This panel holds 6 kg of power electronics upright inside a vehicle: six motor drives (38 wide, 120 high, 95 deep, M4 screws 106 mm apart vertically), three contactors and a fuse (84 wide, 56 high, screws 70 mm apart sideways), and a 350 mm DIN rail, screws 300 mm apart, with modules 80 mm high. With heights from the floor and widths from the panel's middle, the first ten must come straight out forward through an opening 434 mm wide, from 240 to 384 mm high; two bearers 50 mm wide at ±250 mm, tops at 232 mm, have M4 threads 28 and 76 mm behind the mounting face, the battery's top is at 164 mm, and cables pass back under a deck at 458 mm. It is dry inside, and 200 are needed a year.

The opening decides the layout. Three drives stand on each side at 42 mm pitch, and the contactors and fuse fill the middle, two by two. The block is 424 mm wide and runs from 262 to 382 mm high, so every unit comes straight out. The DIN rail does not need the opening and goes below, at 214 mm.

The sheet is 2 mm galvanised steel, laser cut and bent, which needs no paint in a dry body. It is 460 mm wide. Wings 90 mm deep fold back at both sides and brace it, and feet on them stand on the bearers. The feet have 6 mm holes for M4 screws, to take up the bearers' tolerance. A 7 mm screw head bears on only 0.5 mm round such a hole, and no longer covers it when the screw sits 1 mm off centre, so each of the four screws has a washer 12 mm across and 1 mm thick, which even then overlaps the hole's edge by nearly 2 mm. A 20 mm flange folds back along the top, so the cables cross a bend at the front. The flange's rear edge is a cut edge, and the cables lie over that too. Bare, it would chafe them, so 440 mm of push-on edge trim for 2 mm sheet covers its whole length before they are laid. The program draws the sheet alone, without the washers and the trim, so both must be ordered with it.

All 22 unit and rail holes take pressed-in nuts, so a fitter needs to reach only the front.

CAD program (build123d, mm):

```python
"""Drive panel."""

from functools import cache
from build123d import *

SKIN = 2
TUBE_H = 60
Z_LOW = 170
Z_SHELF = Z_LOW + TUBE_H
Z_GEAR = Z_SHELF + SKIN
POWER_HALF = 230
POWER_LOW = 190
POWER_TOP = 388
WING = 90
BEARER_Y = 250
WING_SCREW_XS = (28, 76)
POWER_Z = 322
DRIVE_YS = (193, 151, 109)
GEAR_PITCH = (88, 60)
POWER_RAIL_Z = 214
LONG_FOOT = 53
SHORT_FOOT = 35
DIN_SCREW = 150
CLEAR = {3: 3.4, 4: 4.5, 5: 5.5, 6: 6.6, 8: 9, 10: 11, 12: 13.5}
CLINCH = {3: 4.2, 4: 5.4}
Z = Vector(0, 0, 1)


def level(z):
    """x and y at height z; it faces up."""
    return Plane.XY.offset(z)


def across(y):
    """x and z at y; it faces -y."""
    return Plane.XZ.offset(-y)


def along(x):
    """y and z at x; it faces +x."""
    return Plane.YZ.offset(x)


def corners_of(w, h, x=0, y=0):
    return [(x + sx * w / 2, y + sy * h / 2) for sx in (-1, 1) for sy in (-1, 1)]


def mirrored(half):
    """The corners of one half, and on round the other."""
    return half + [(-c[0], *c[1:]) for c in reversed(half)]


def outline(plane, corners):
    """A closed outline; a corner's third number is its radius."""
    with BuildSketch(plane) as s:
        Polygon(*[c[:2] for c in corners], align=None)
        for c in corners:
            if len(c) > 2:
                fillet(s.vertices().sort_by_distance((c[0], c[1], 0))[0], c[2])
    return s.sketch


def oblong(plane, w, h, r=0, spots=((0, 0),)):
    with BuildSketch(plane) as s:
        with Locations(*spots):
            RectangleRounded(w, h, r) if r else Rectangle(w, h)
    return s.sketch


def discs(plane, d, spots=((0, 0),)):
    with BuildSketch(plane) as s:
        with Locations(*spots):
            Circle(d / 2)
    return s.sketch


def bent_corners(path, t, r):
    """Both faces of a sheet of thickness t that lies to the left of the path, bent with inside radius r."""
    points = [Vector(*p) for p in path]
    lefts = [Z.cross(b - a).normalized() for a, b in zip(points, points[1:])]
    near, far = [], []
    for k, p in enumerate(points):
        a, b = lefts[max(k - 1, 0)], lefts[min(k, len(lefts) - 1)]
        q, turn = p + (a + b) * (t / (1 + a.dot(b))), a.cross(b).Z
        radii = ((), ()) if abs(turn) < 1e-9 else ((r + t,), (r,)) if turn > 0 else ((r,), (r + t,))
        near.append((p.X, p.Y, *radii[0]))
        far.append((q.X, q.Y, *radii[1]))
    return near + far[::-1]


def bent(plane, path, t, r=None):
    return outline(plane, bent_corners(path, t, r or t))


def cut(sketch, depth):
    """Takes the sketch out of the piece, from its plane inward."""
    extrude(sketch, -depth, mode=Mode.SUBTRACT)


def drill(plane, d, spots, depth):
    cut(discs(plane, d, spots), depth)


DRIVE_SPOTS = [[(s * y, POWER_Z) for s in (-1, 1)] for y in DRIVE_YS]  # y and z of the six motor drives, in pairs either side of the middle
K3_AT, FUSE_AT, K2_AT, K1_AT = corners_of(*GEAR_PITCH, 0, POWER_Z)
UNIT_SCREWS = ([(y, z + s * LONG_FOOT) for pair in DRIVE_SPOTS for y, z in pair for s in (-1, 1)]
               + [(y + s * SHORT_FOOT, z) for y, z in (K1_AT, K2_AT, K3_AT, FUSE_AT) for s in (-1, 1)])
POWER_RAIL_SCREWS = [(s * DIN_SCREW, POWER_RAIL_Z) for s in (-1, 1)]


@cache
def make_drive_panel():
    """x = 0 is the mounting face, with the opening on its -x side; y = 0 is the panel's middle and z = 0 the floor. Two wings with feet brace it on the bearers, and the cables lie over its top flange."""
    low, high, inner = Z_GEAR + 3 * SKIN, POWER_TOP - 3 * SKIN, POWER_HALF - SKIN
    foot = [(inner, low + 1), (inner, Z_GEAR), (BEARER_Y + 12, Z_GEAR)]
    with BuildPart() as p:
        extrude(bent(level(low), [(WING, POWER_HALF), (0, POWER_HALF), (0, -POWER_HALF), (WING, -POWER_HALF)], SKIN), high - low)
        extrude(bent(across(0), [(20, POWER_TOP), (0, POWER_TOP), (0, high - 1)], SKIN), POWER_HALF - 10, both=True)  # edge trim covers its rear edge, under the cables
        extrude(oblong(along(0), 2 * POWER_HALF - 20, 2 * (low - POWER_LOW), 5, [(0, low)]), SKIN)
        for path in (foot, mirrored(foot)[len(foot):]):
            extrude(bent(along(14), path, SKIN), WING - 14)
        cut(outline(across(-POWER_HALF), [(25, high), (WING, low + 25), (WING, high)]), 2 * POWER_HALF)
        drill(level(Z_GEAR + SKIN), CLEAR[4] + 1.5, [(x, s * BEARER_Y) for x in WING_SCREW_XS for s in (-1, 1)], SKIN)  # wide holes: each screw has a washer 12 across
        drill(along(SKIN), CLINCH[4], UNIT_SCREWS + POWER_RAIL_SCREWS, SKIN)
    return p.part


result = make_drive_panel()
```
